This is the fixed half of a drone arm's hand-locked fold. From the split face, x runs outward, y toward the pin, z up.

- Arm root: a 35.0 mm spigot from a shoulder at x = -41 to x = -13, with M4 tapped holes above and below at x = -29.
- Pin: 5 x 26 mm dowel along z at x = 0, y = 17, its middle at z = 0.
- Swinging half: 49.5 mm across, turning 0 to 105°. Its 14 mm tongue has a flat 5.5 mm from the pin's axis, and a drag washer on each side, to be squeezed to 1.2 mm.
- Ring nut: M52 x 2, reaching in to x = -13; it pulls both halves together.
- Cable gland: fills a 24 mm way; its wider flange needs x = -13 to -10.

The rotor lifts with 150 N at x = 442. Spray and dust; 1,800 a year.

Socket and thread must run true to each other, so I turn them from 6061-T6 in one chucking. The ears stand out past the butting face, so that face is milled afterwards, with the hinge.

The socket is 35.1 mm and takes the spigot with bond and two M4 screws. At those screws the moment is 150 x 0.471 = 71 N m, which gives 27 MPa on the drilled 41 mm collar. The socket's floor at x = -10 leaves the gland's flange its 3 mm.

The thread runs from x = -13 to -2.5, about five turns. On the hinge side a flat 5.5 mm outside the pin's axis cuts it away, so that the arm can swing.

Two ears, each 5.8 mm thick, stand 16.4 mm apart: the tongue plus two squeezed washers. The slot behind them is 5.5 / tan 37.5° = 7.2 mm deep, so its edge meets the tongue's flat at 105° and is the folded stop. The pin hole is blind, with a 3 mm hole below to drive the pin out.

The model, in FreeCAD:

```python
"""Hinge fork. The fixed half of the fold: a socket for the root, the ring nut's thread, and two ears. The pin is a slip fit, and stands on a step."""

import math
import FreeCAD as App
import Part
from FreeCAD import Vector

CLEAR = {3: 3.4, 4: 4.5, 5: 5.5, 6: 6.6}
SLIP = 0.1  # play of a tube in its socket
LEAD_IN = 0.5
SQUEEZE = 0.8  # share of a drag washer's thickness that is left between tongue and ear
TAPER_END_R = 342
SPIGOT_SCREW_X = 12
TUBE_D = 35
FOLD_R, FOLD_ANGLE = 383, 105
COLLAR_D = 41
FORK_L = FOLD_R - TAPER_END_R
HEAD_D = 49.5
WAY_D = 24
HEAD_T = 10
LOCK_D = 52
LOCK_THREAD_X = (-13, -2.5)
LOCK_LEAD = 2
PIN_Y = 17
PIN_D = 5
PIN_PLAY = 0.03
PIN_FLOOR = -13
KNOCK_OUT_D = 3
DRAG_WASHER_T = 1.5
KNUCKLE_R, KNUCKLE_CORNER, TONGUE_T, EARS_W = 5.5, 2.5, 14, 28
KNUCKLE_PLAY = SQUEEZE * DRAG_WASHER_T  # two squeezed washers give the fold 3 N m of drag, which holds a folded arm
RECESS = KNUCKLE_R / math.tan(math.radians(180 - FOLD_ANGLE) / 2)  # its edge is the folded stop
PIN_NOTCH_D = 8
FORK_FLAT_X = LOCK_THREAD_X[0] - 4.5
FLAT_RUN_OUT = 4.2


def section_x(steps):
    """The half section of a piece turned about x, from (diameter, x) corners."""
    points = [Vector(x, d / 2, 0) for d, x in steps]
    return Part.Face(Part.makePolygon(points + points[:1]))


def knuckle_sketch(way):
    """The plan of a knuckle, which stands out past the split toward +x or -x."""
    x, low, high = way * KNUCKLE_R, PIN_Y - KNUCKLE_R, PIN_Y + KNUCKLE_R
    corner_x, corner_y = x - way * KNUCKLE_CORNER, low + KNUCKLE_CORNER
    k = math.sqrt(0.5)
    a, b = Vector(-x, low, 0), Vector(corner_x, low, 0)
    c, d = Vector(x, corner_y, 0), Vector(x, PIN_Y, 0)
    e, f = Vector(0, high, 0), Vector(-x, high, 0)
    corner_mid = Vector(corner_x + way * k * KNUCKLE_CORNER, corner_y - k * KNUCKLE_CORNER, 0)
    round_mid = Vector(way * k * KNUCKLE_R, PIN_Y + k * KNUCKLE_R, 0)
    curves = [Part.LineSegment(a, b), Part.Arc(b, corner_mid, c), Part.LineSegment(c, d),
              Part.Arc(d, round_mid, e), Part.LineSegment(e, f), Part.LineSegment(f, a)]
    return Part.Face(Part.Wire([curve.toShape() for curve in curves]))


def flat_block(back):
    """The flat on a head's hinge side, from the knuckle back to x = back, where it runs out round."""
    block = Part.makeBox(2 * abs(back), 10, 2 * HEAD_D, Vector(-abs(back), PIN_Y + KNUCKLE_R, -HEAD_D))
    return block.makeFillet(FLAT_RUN_OUT, [e for e in block.Edges if e.BoundBox.ZLength > HEAD_D])


bore, (t0, t1) = TUBE_D + SLIP, LOCK_THREAD_X
fork = section_x([(bore + 1, -FORK_L), (COLLAR_D - 1, -FORK_L), (COLLAR_D, LEAD_IN - FORK_L), (COLLAR_D, t0), (HEAD_D, t0),
                  (LOCK_D, t0 + (LOCK_D - HEAD_D) / 2), (LOCK_D, t1), (HEAD_D, t1 + LOCK_LEAD), (HEAD_D, KNUCKLE_R), (WAY_D, KNUCKLE_R),
                  (WAY_D, -HEAD_T), (bore, -HEAD_T), (bore, LEAD_IN - FORK_L)]).revolve(Vector(0, 0, 0), Vector(1, 0, 0), 360)

knuckle = knuckle_sketch(1).translated(Vector(0, 0, -EARS_W / 2)).extrude(Vector(0, 0, EARS_W))
split = Part.makeBox(HEAD_D, 2 * HEAD_D, 2 * HEAD_D, Vector(0, -HEAD_D, -HEAD_D)).cut(knuckle)
fork = fork.cut(split)
fork = fork.cut(flat_block(FORK_FLAT_X))

slot_w = TONGUE_T + 2 * KNUCKLE_PLAY
fork = fork.cut(Part.makeBox(HEAD_D, HEAD_D, slot_w, Vector(-RECESS, 0, -slot_w / 2)))

ear_top = Vector(0, PIN_Y, EARS_W / 2)
down = Vector(0, 0, -1)
fork = fork.cut(Part.makeCylinder(PIN_NOTCH_D / 2, HEAD_D, ear_top))
fork = fork.cut(Part.makeCylinder((PIN_D + PIN_PLAY) / 2, EARS_W / 2 - PIN_FLOOR, ear_top, down))
fork = fork.cut(Part.makeCylinder(KNOCK_OUT_D / 2, HEAD_D, ear_top, down))

cone_h = 0.3 * (PIN_D - 0.2)
fork = fork.cut(Part.makeCone(0, (PIN_D - 0.2) / 2, cone_h, Vector(0, PIN_Y, PIN_FLOOR - cone_h)))

fork = fork.cut(Part.makeCylinder(CLEAR[4] / 2, HEAD_D, Vector(SPIGOT_SCREW_X - FORK_L, 0, -HEAD_D / 2)))

result = fork.removeSplitter()
Part.show(result)
```
